Between a suction plate and a stone slab we need a seal that holds -80 kPa on polished, sawn or slightly bowed stone. The plate is 560 x 250 mm with corners of 90 mm radius. A rebate runs round the edge of its underside, 24 mm wide and 9 mm deep, open to the outside and with an upright wall on the inside. Within the rebate, a rubber sheet 4 mm thick covers the plate and meets the slab once the vacuum has drawn it up. Expect water, grit and sliding contact with rough edges, and the seal will be replaced as it wears. A lifter takes four, which makes 400 a year before spares.

Sawn stone and a bowed slab ask for a thick, soft seal more than a precise one. I use closed-cell EPDM sponge, which follows saw marks and does not soak up water, moulded as one ring so that there is no joint to leak.

The section is 30 mm wide and 20 mm high. Of the height, 9 mm sits in the rebate and 4 mm is level with the rubber sheet, so 7 mm stands proud. The slab squeezes it by 7/20, or 35%, before it meets the sheet, and that is the allowance for bow and roughness.

The ring is glued against the rebate's inner wall. Vacuum pulls it inward, so the wall backs it up and the glue only has to keep it in place. It is wider than it is high, which stops it rolling over, and it reaches 6 mm past the plate's edge. The lower edges and the upper outer edge are rounded to 4 mm.

The model, in CadQuery:

```python
"""Corner seal."""

import cadquery as cq

REBATE_W, REBATE_DEPTH = 24, 9  # the seal's seat along the pad's edge
SEAL_W, SEAL_H, SEAL_R = 30, 20, 4  # it stands 7 before the face, so the slab squeezes it by 35%
CORNER = dict(size=(560, 250, 90))


def pad_ring(pad, outer, inner, z, height):
    """A band that follows a pad's edge, between two distances inward from it."""
    length, width, r = pad["size"]
    plane = cq.Workplane("XY", origin=(0, 0, z))
    band = plane.rect(length - 2 * outer, width - 2 * outer).extrude(height).edges("|Z").fillet(r - outer)
    opening = plane.rect(length - 2 * inner, width - 2 * inner).extrude(height).edges("|Z").fillet(r - inner)
    return band.cut(opening)


pad = CORNER

seal = pad_ring(pad, REBATE_W - SEAL_W, REBATE_W, REBATE_DEPTH - SEAL_H, SEAL_H)
foot, back = seal.faces("<Z").val(), seal.faces(">Z").val()
seal = seal.newObject(foot.Edges() + back.outerWire().Edges()).fillet(SEAL_R)

result = seal
```
